The elbow motor of an industrial robot lies in a round aluminium drum, and this part closes the drum's open end. The datum is the drum's milled rim, 155 mm across outside and 142 inside. Four M4 threads, 10 mm deep, lie in it on a 143 mm circle, at 45° to the forearm's length, each in a cast boss 13 mm across that stands into the bore. The motor ends 4 mm below the rim, and its leads need at least 9 mm between motor and cover to bend. Nothing limits the cover outward, but it swings past people and fixtures, so screw heads must not stand out. It carries no load beyond a knock. Dust and light splashes occur. A dealer must be able to take it off with a hex key. Plan for 600 a year.

A shallow lid with no load suits moulded ABS, and at 600 a year a plain two-part mould is justified. The cap is 155 mm across and 9 high with 3 mm walls, so its roof clears the motor by 4 + 6 = 10 mm. The sides draw at 2°, and the outer edge is rounded by 4 mm.

Each screw sits in a well whose floor is 3 mm above the rim. An M4 head is 4 mm high, so it ends 2 mm below the roof. The wells widen upward, so the mould parts straight, with no slides. They are open to the outside edge, where a wall would be less than 2 mm thick, and this lets dirt fall out.

The cap lies on the metal without a gasket. That should keep most dust and drips off the motor, which is to be tested, but will not hold back a jet.

The part in build123d (millimetres):

```python
"""J3 cap."""

import math
from functools import cache
from typing import NamedTuple
from build123d import *

DRAFT = 1.2  # degrees
SLOPE = math.tan(math.radians(DRAFT))
COVER_WALL = 3
J3_DRUM_R = 79
J3_DRUM_END = 113
J3_CAP_DEPTH = 9
PITCH = {3: 0.5, 4: 0.7, 5: 0.8, 6: 1, 8: 1.25, 10: 1.5, 14: 2}
CLEAR = {3: 3.4, 4: 4.5, 5: 5.5, 6: 6.6, 8: 9, 10: 11, 14: 15.5}
CAP_HEAD = {3: (5.5, 2.5), 4: (7, 3), 5: (8.5, 4), 6: (10, 5), 8: (13, 6), 10: (16, 8), 14: (21, 12)}  # across, key
WELL_FLARE = 100  # over this height a screw's well gains draft


def facing_z(z, way=1, x=0, y=0):
    return Plane((x, y, z), x_dir=(1, 0, 0), z_dir=(0, 0, way))


def facing_y(y, way=1, x=0, z=0):
    return Plane((x, y, z), x_dir=(1, 0, 0), z_dir=(0, way, 0))


def polar(radius, angle):
    return radius * math.cos(math.radians(angle)), radius * math.sin(math.radians(angle))


def circle_of(pcd, count, start=0):
    return [polar(pcd / 2, start + k * 360 / count) for k in range(count)]


class Holes(NamedTuple):
    """Like holes in one face. kind: through, blind, flat (a counterbore), reamed, tapped or tapped through."""
    plane: Plane
    spots: list
    d: float
    depth: float
    kind: str = "through"
    fine: float = 0

    @property
    def pitch(self):
        return self.fine or PITCH[self.d]

    @property
    def drill(self):
        """Diameter and full depth of the drilled hole."""
        if self.kind == "reamed":
            return self.d - 0.2, self.depth + 1
        if "tapped" in self.kind:
            return round(self.d - self.pitch + 0.01, 1), self.depth + 2.5 * self.pitch * (self.kind == "tapped")
        return self.d, self.depth

    def places(self, rise=0):
        return [self.plane.location * Pos(x, y, rise) for x, y in self.spots]

    def clearance(self, top, depth=None):
        """The holes for these screws in the piece that they hold, in its own frame."""
        return Holes(facing_z(top), self.spots, CLEAR[self.d], depth or top)

    def counterbore(self, d, depth):
        return Holes(self.plane, self.spots, d, depth, "flat")


J3_CAP = facing_y(J3_DRUM_END)
J3_CAP_TAPS = Holes(J3_CAP, circle_of(2 * J3_DRUM_R - 15, 4, 45), 4, 10, "tapped")


def spun(profile, plane=Plane.XY):
    """A profile of (radius, height), revolved about the plane's normal."""
    with BuildPart() as solid:
        with BuildSketch(Plane(plane.origin, x_dir=plane.x_dir, z_dir=-plane.y_dir)):
            Polygon(*profile, align=None)
        revolve(axis=Axis(plane.origin, plane.z_dir))
    return solid.part


def sleeve(bore, outside, low, high, plane=Plane.XY):
    return spun([(bore / 2, low), (outside / 2, low), (outside / 2, high), (bore / 2, high)], plane)


def block(xs, ys, zs):
    with BuildPart() as solid:
        with Locations((min(xs), min(ys), min(zs))):
            Box(*(abs(b - a) for a, b in (xs, ys, zs)), align=Align.MIN)
    return solid.part


@cache
def j3_cap_body(wall=0):
    with BuildPart() as body:
        with BuildSketch(facing_z(-wall)):
            Circle(J3_DRUM_R - 1.5 - wall)
        extrude(amount=J3_CAP_DEPTH, taper=2)
        fillet(body.faces().sort_by(Axis.Z)[-1].edges(), 4 - wall)
    return body.part


class Cover(NamedTuple):
    """A shell with a well at each screw; screws are (x, y, z of the rim, the way the well opens or None)."""
    body: object
    screws: list
    screw: int
    depth: float
    below: object
    corner: float = 0  # rounds the wells' floors, and where they meet the shell inside and outside
    foot: tuple = ()  # across and high, under each well


def wells(cover, wall=0):
    """The room over each screw's head or, with a wall, the plastic round it."""
    solids = []
    for x, y, z, way in cover.screws:
        with BuildPart() as well:
            for height in (-2 * wall, *range(WELL_FLARE, cover.depth, WELL_FLARE), cover.depth):
                radius = CAP_HEAD[cover.screw][0] / 2 + max(0.6, cover.corner + 0.1) + wall * 0.8 + SLOPE * (height + max(0, height - WELL_FLARE) / 2)
                with BuildSketch(facing_z(z + COVER_WALL + height, 1, x, y)):
                    if way is None:
                        Circle(radius)
                    else:
                        with Locations(polar(15, way)):
                            SlotCenterToCenter(30, 2 * radius, rotation=way)
            loft()
            if cover.corner and not wall:
                fillet(well.faces().sort_by(Axis.Z)[0].edges(), cover.corner)
        solids.append(well.part)
    return solids


def cover_outside(cover):
    with BuildPart() as outside:
        add(cover.body())
        add(wells(cover), mode=Mode.SUBTRACT)
        if cover.corner:
            fillet(outside.edges(Select.NEW), cover.corner)
    return outside.part


def cover_inside(cover):
    with BuildPart() as inside:
        add(cover.body(COVER_WALL))
        if cover.corner:  # the rounds run out at the rim
            add(cover.below(), mode=Mode.SUBTRACT)
        add(wells(cover, COVER_WALL), mode=Mode.SUBTRACT)
        if cover.corner:
            fillet(inside.edges(Select.NEW).filter_by(lambda edge: edge.bounding_box().size.Z > 1), cover.corner)
    return inside.part


def cover_pins(cover):
    return [sleeve(0, CLEAR[cover.screw], -1, COVER_WALL, facing_z(z, 1, x, y)) for x, y, z, _ in cover.screws]


def cover_feet(cover):
    """Rings under the screws of a cover that has a gasket; this cap has neither."""
    return [sleeve(CLEAR[cover.screw], cover.foot[0], -cover.foot[1], 0, facing_z(z, 1, x, y)) for x, y, z, _ in cover.screws if cover.foot]


def below_flat():
    return block((-300, 800), (-300, 300), (-60, 0))


J3_COVER = Cover(j3_cap_body, [(x, y, 0, math.degrees(math.atan2(y, x))) for x, y in J3_CAP_TAPS.spots], 4, J3_CAP_DEPTH, below_flat)
cover = J3_COVER

with BuildPart() as shell:
    add(cover_outside(cover))
    add(cover.below(), mode=Mode.SUBTRACT)
    add(cover_inside(cover), mode=Mode.SUBTRACT)
    add(cover_pins(cover), mode=Mode.SUBTRACT)
    if cover.foot:
        add(cover_feet(cover))

result = shell.part
```
